Design the link that carries a welding torch's clamp in front of a robot's tool hub; 400 are needed each year. Both neighbours end in the same flat plane, 32 mm below the torch's axis. Measured forward from the tool face, the hub has two M5 threads at 11 mm, 7 mm either side of centre, and 4 mm dowels on the centreline at 5.5 and 18 mm; it ends at 22 mm. Behind the tool face, the robot's flange reaches 44 mm below the torch's axis. The clamp, from 90 to 128 mm, has M5 threads on the centreline at 99 and 119 mm, and dowels at 109 mm, 9 mm either side. The dowels stand 5 mm out. A load of 120 N, centred 100 mm in front of the tool face, can act in any direction. The underside passes close to the workpiece, and the clamp must go back in the same place.

Both joints share a plane, so a straight bar is enough: 127 mm long, 30 mm wide and 12.7 mm thick, milled from 6061 flat bar of stock thickness. It starts 1 mm in front of the flange and ends flush with the clamp.

The weakest place is at the hub's screws, where the load bends it with 120 N × 0.089 m ≈ 10.7 N m. Even if only the 7.6 mm of width clear of both countersinks counted, the stress would be about 52 MPa, far below this alloy's yield.

All four M5 screws are countersunk, so no head stands out below to catch on the work, and the lower edges are chamfered by 1 mm.

Of each pair of dowels, one enters a round hole and the other a slot 1 mm longer than it is wide, pointing at the first. The pair fixes place and angle without needing an exact spacing. The holes are 7 mm deep for the 5 mm of dowel.

The part in CadQuery (millimetres):

```python
"""Torch stay. X points forward, with the tool face at X = 100; Z points up, and the torch's axis is Y = Z = 0."""

import math
import cadquery as cq

FLANGE_X = 100
SLIDE = 0.02  # a dowel's slot is so much wider than the dowel
CLEARANCE = 5.5
DOWEL = 4
DOWEL_LENGTH = 10  # ISO 2338
DOWEL_FLOAT = 1  # a dowel's slot is so much longer than it is wide
DRILL_POINT = 140

HOLDER_FRONT = 122
HOLDER_FLAT = -32
HOLDER_MID = (FLANGE_X + HOLDER_FRONT) / 2
HOLDER_HOLES = [(HOLDER_MID, y) for y in (-7, 7)]
HOLDER_DOWELS = [(HOLDER_MID + x, 0) for x in (-5.5, 7)]
CLAMP_BACK = 190
CLAMP_FRONT = 228
STAY_THICK, STAY_HALF, STAY_CHAMFER, COUNTERSINK = 12.7, 15, 1, 2.24  # ISO 10642: head per thread
STAY_CORNER = 5
STAY_LENGTH = CLAMP_FRONT - FLANGE_X - 1
CLAMP_STAY_HOLES = [(x, 0) for x in (CLAMP_BACK + 9, CLAMP_FRONT - 9)]
CLAMP_DOWELS = [((CLAMP_BACK + CLAMP_FRONT) / 2, y) for y in (-9, 9)]
DOWEL_DEPTH = DOWEL_LENGTH / 2 + 2
SLOT_WIDTH = DOWEL + SLIDE
SLOT_LENGTH = SLOT_WIDTH + DOWEL_FLOAT

stay = (
    cq.Workplane("XY", origin=((CLAMP_FRONT + FLANGE_X + 1) / 2, 0, HOLDER_FLAT - STAY_THICK))
    .rect(STAY_LENGTH, 2 * STAY_HALF)
    .extrude(STAY_THICK)
    .edges("|Z")
    .fillet(STAY_CORNER)
    .faces("<Z")
    .edges()
    .chamfer(STAY_CHAMFER)
)

# countersunk screw holes, from below
stay = (
    stay.faces("<Z")
    .workplane(origin=(0, 0, 0))
    .pushPoints(HOLDER_HOLES + CLAMP_STAY_HOLES)
    .cskHole(CLEARANCE, 5 * COUNTERSINK, 90)
)

# dowel slots, from above
stay = (
    stay.faces(">Z")
    .workplane(origin=(0, 0, 0))
    .moveTo(*HOLDER_DOWELS[1])
    .slot2D(SLOT_LENGTH, SLOT_WIDTH)
    .moveTo(*CLAMP_DOWELS[1])
    .slot2D(SLOT_LENGTH, SLOT_WIDTH, 90)
    .cutBlind(-DOWEL_DEPTH)
)

# reamed dowel holes; they end in the drill's point
tip = DOWEL_DEPTH + DOWEL / 2 / math.tan(math.radians(DRILL_POINT / 2))
dowel_hole = (
    cq.Workplane("XZ")
    .polyline([(0, 0), (DOWEL / 2, 0), (DOWEL / 2, -DOWEL_DEPTH), (0, -tip)])
    .close()
    .revolve(360, (0, 0), (0, 1))
)
for x, y in (HOLDER_DOWELS[0], CLAMP_DOWELS[0]):
    stay = stay.cut(dowel_hole.translate((x, y, HOLDER_FLAT)))

result = stay
```
